Hold a robot's battery down from above. The pack weighs 4.6 kg and is 134 mm wide, 210 long and 84 high. It stands in an opening of the base plate and rises 78 mm over the plate's top face; a tray carries it from below. It is changed from below, so your part stays in the robot and must let the pack slide out and in again.

Measured from the pack's middle on the plate's top face, M4 threads are at 83 mm to each side and 10 mm to front and rear. A foam pad, 34 mm wide and 2 mm thick when pressed, lies between pack and part. If the robot is tipped over, the pack pushes up with its full weight, 45 N. Dry, indoors, 1,000 a year.

A bent strip does this in one piece: 2 mm DC01 sheet, laser-cut, folded to a hat and zinc plated. The legs stand 135 mm apart inside, half a millimetre clear of the pack on each side, so it slides but can't rock far. The top's inner face is 80 mm over the plate, which is the pack's 78 mm and the pressed pad.

The strip is 36 mm wide, to carry the 34 mm pad. With 45 N spread over the 135 mm span it bends with 0.76 N m; over 24 mm3 that is 32 MPa, so the sheet needs no ribs.

The feet turn outward and take two M4 screws each, in 4.5 mm holes. The bends have a 2 mm inner radius, so the flat begins 71.5 mm from the middle and the screw heads lie clear of the curve.

The part in FreeCAD (millimetres):

```python
"""Battery strap. The pack's middle is at x = 0, y = 0; the base plate's top face is at z = 70."""

import FreeCAD as App
import Part
from FreeCAD import Vector

CLEAR = {2.2: 2.4, 2.5: 2.9, 2.9: 3.4, 3: 3.4, 4: 4.5, 5: 5.5, 6: 6.6}  # ISO 273 holes
CHASSIS_Z = 64
CHASSIS_T = 6
FLOOR = CHASSIS_Z + CHASSIS_T
BATTERY = (134, 210, 84)
STRAP_HOLES = (166, 20)
PAD_T = 2
Z = Vector(0, 0, 1)


def corners(a, b):
    return [(i * a / 2, j * b / 2) for j in (-1, 1) for i in (-1, 1)]


def channel(half, floor, tips):
    return [(-half, tips), (-half, floor), (half, floor), (half, tips)]


def hat(half, top, feet, toes):
    return [(-toes, feet), *channel(half, top, feet), (toes, feet)]


def bend(piece, places, radius):
    """Round the edges along y that pass through the given (|x|, z) places."""
    edges = [e for e in piece.Edges
             if abs(e.CenterOfMass.y) < 0.01
             and any(abs(abs(e.CenterOfMass.x) - x) < 0.01 and abs(e.CenterOfMass.z - z) < 0.01
                     for x, z in places)]
    return piece.makeFillet(radius, edges)


BATTERY_TOP = CHASSIS_Z + BATTERY[2]

# the sheet's middle line
half, top, feet, toes = BATTERY[0] / 2 + 1.5, BATTERY_TOP + PAD_T + 1, FLOOR + 1, 92
thick, radius, width = 2, 2, 36
t = thick / 2

under = hat(half - t, top - t, feet - t, toes)
over = hat(half + t, top + t, feet + t, toes)
points = [Vector(x, -width / 2, z) for x, z in under + over[::-1]]
profile = Part.Face(Part.makePolygon(points + points[:1]))
strap = profile.extrude(Vector(0, width, 0))

# inside, then outside of the bends
strap = bend(strap, [(half - t, top - t), (half + t, feet + t)], radius)
strap = bend(strap, [(half + t, top + t), (half - t, feet - t)], radius + thick)

holes = [Part.makeCylinder(CLEAR[4] / 2, 5, Vector(x, y, FLOOR), Z) for x, y in corners(*STRAP_HOLES)]
strap = strap.cut(holes)

result = strap
Part.show(result)
```
